Two shafts cross at right angles in a robot's wrist and must turn at the same speed. Design one gear that serves on both; that makes 120 a year.

Distances run along each shaft from the point where the axes cross. The shaft's seat is 14.02 mm in diameter, from 18 to 40 mm, with a 5 × 5 key 18 mm long. At 40 mm the gear is backed by a flat face, with a shim of 0.2 to 0.8 mm between to set the mesh.

Space is tight, as a larger gear surrounds this one. From 32 mm onward the room is a 35 mm bore. Ahead of that it opens as a cone, from 53 mm across at 32 mm to 62 mm across at 27 mm.

Torque is 12 N m steady and 29 N m peak, both ways, at up to 3,000 rpm, in grease.

Equal speeds and a right angle call for a mitre pair, so one drawing does for both. Fifteen teeth of module 3 give a 45 mm pitch diameter and about 49 mm outside, which clears the larger gear.

The face is 9 mm. At its middle the radius is 19.3 mm, so 29 N m puts 1,500 N on a tooth and bends its root to about 200 MPa. That needs a case-hardening steel, 16MnCr5, which also resists wear.

The teeth are straight and milled one by one, which at 120 a year saves a special bevel cutter. The flanks stay as cut; only the 14 mm bore is ground after hardening, for a light press on the shaft.

The hub is 30 mm across, 2.5 mm clear of the surrounding bore, and keeps about 5 mm of metal over the keyway's corners. It ends at 39.5 mm, which leaves room for a nominal 0.5 mm shim.

The model, in CadQuery:

```python
"""J6 bevel gear."""

import math
import cadquery as cq

LEAD_IN = 0.5
KEY_WIDTH, KEY_ROOF = 5, 2.3  # a parallel key, and its depth in the hub
SHIM = 0.5
BACKLASH = 0.12
MODULE, TEETH, FACE = 3, 15, 9
FRONT, BACK = 18, 40  # from the apex, the back behind its shim
BORE, HUB = 14, 30


def polar(radius, angle):
    return radius * math.cos(math.radians(angle)), radius * math.sin(math.radians(angle))


def flank(module, teeth):
    """(radius, half angle of the tooth gap) at root, start of the involute, middle and tip; 20 degrees."""
    pitch = module * teeth / 2
    base, root = pitch * math.cos(math.radians(20)), pitch - 1.25 * module

    def half_gap(r):
        roll, at_pitch = math.acos(min(base / r, 1)), math.radians(20)
        return math.degrees(math.pi / 2 / teeth + BACKLASH / 2 / pitch + math.tan(roll) - roll - math.tan(at_pitch) + at_pitch)

    start, end = max(base, root + 0.2 * module), pitch + module
    return [(r, half_gap(r)) for r in (root, start, (start + end) / 2 - 0.15 * module, end)]


def tooth_gap(module, teeth, plane, share):
    left, right = ([polar(share * r, side * a) for r, a in flank(module, teeth)] for side in (1, -1))
    outer_left, outer_right = ((u + share * module, v * 1.3) for u, v in (left[3], right[3]))
    return (
        cq.Workplane(plane)
        .moveTo(*left[0])
        .lineTo(*left[1])
        .threePointArc(left[2], left[3])
        .lineTo(*outer_left)
        .lineTo(*outer_right)
        .lineTo(*right[3])
        .threePointArc(right[2], right[1])
        .lineTo(*right[0])
        .close()
        .val()
    )


def on_cone(share, height):
    """(radius, z) of a point height above the 45 degree pitch cone at its big end, drawn toward the apex to share."""
    r, lift = MODULE * TEETH / 2, height / 2 ** 0.5
    return share * (r + lift), share * (r - lift)


TOE_SHARE = 1 - FACE / (MODULE * TEETH / 2 ** 0.5)


def bevel_blank():
    toe, heel, rim = on_cone(TOE_SHARE, MODULE), on_cone(1, MODULE), on_cone(1, -2 * MODULE)
    back = BACK - SHIM
    profile = [
        toe,
        heel,
        rim,
        (HUB / 2, rim[1]),
        (HUB / 2, back - LEAD_IN),
        (HUB / 2 - LEAD_IN, back),
        (BORE / 2 + LEAD_IN, back),
        (BORE / 2, back - LEAD_IN),
        (BORE / 2, FRONT + LEAD_IN),
        (BORE / 2 + LEAD_IN, FRONT),
        (toe[0] + toe[1] - FRONT - 0.5, FRONT),
        (toe[0] - 0.5, toe[1]),
    ]
    return cq.Workplane("XZ").polyline(profile).close().revolve(360, (0, 0), (0, 1))


def bevel_gear():
    """Straight mitre teeth: the gap of the equivalent spur gear on the back cone, running to the apex."""
    cone = MODULE * TEETH
    ends = [
        tooth_gap(MODULE, TEETH * 2 ** 0.5, cq.Plane((0, 0, share * cone), (1, 0, -1), (1, 0, 1)), share)
        for share in (TOE_SHARE - 0.08, 1.05)
    ]
    cutter = cq.Workplane(obj=cq.Solid.makeLoft(ends, True))

    gear = bevel_blank()
    for i in range(TEETH):
        gear = gear.cut(cutter.rotate((0, 0, 0), (0, 0, 1), (i + 0.5) * 360 / TEETH))

    keyway = cq.Workplane("XY").box(BORE / 2 + KEY_ROOF, KEY_WIDTH, BACK, centered=(False, True, False))
    return gear.cut(keyway)


result = bevel_gear()
```
